The upper run of a robot's track rests on pairs of ball bearings, overhung from a steel plate on an M5 screw. A piece is needed to hold the first bearing off the plate.

Measured from the plate's face:

- the first bearing, 5 × 19 × 6 mm, begins at 10.6 mm; its inner ring is 9.6 mm across, and the shield beside it must not be touched;
- the plate's hole is 5.3 mm, in a rounded ear of 6 mm radius;
- the track presses with up to 45 N, centred at 25.1 mm.

The screw is tightened to about 3 kN, and the joint at the plate must not open under load. The piece does not turn. Use is dry and indoors. Each robot has six, which makes 3,000 a year.

The load bends the stack at the plate by 45 × 25.1 = 1,130 N mm. A ring of 7.94 mm outside and 5.2 mm bore stays closed there as long as the clamp exceeds about 800 N. The screw gives 3 kN.

That clamp puts 3,000 / 28.2 = 106 MPa on the ring, well within 6061-T6.

The outside diameter is that of 5/16 inch bar, so only the bore and the ends are cut on the lathe. It is below the inner ring's 9.6 mm, which keeps it off the shield, and within the ear. The length is 10.6 mm, which puts the bearing in its place with no shim.

The model, in CadQuery:

```python
"""Roller side spacer."""

import cadquery as cq

T = 1.9  # 14 gauge, for 2 mm
POD_IN, POD_W = 77.5, 54
TRACK_X = POD_IN + POD_W / 2
WHEEL_W = 6
ROLLER_GAP = 17
SPACER_D, ROLLER_BORE = 7.938, 5.2  # 5/16 inch bar
ROLLER_XS = (TRACK_X - ROLLER_GAP / 2 - WHEEL_W, TRACK_X + ROLLER_GAP / 2)
bore = ROLLER_BORE
outside = SPACER_D
length = ROLLER_XS[0] - POD_IN - T

tube = cq.Workplane("XY").circle(outside / 2).circle(bore / 2).extrude(length)

result = tube
```
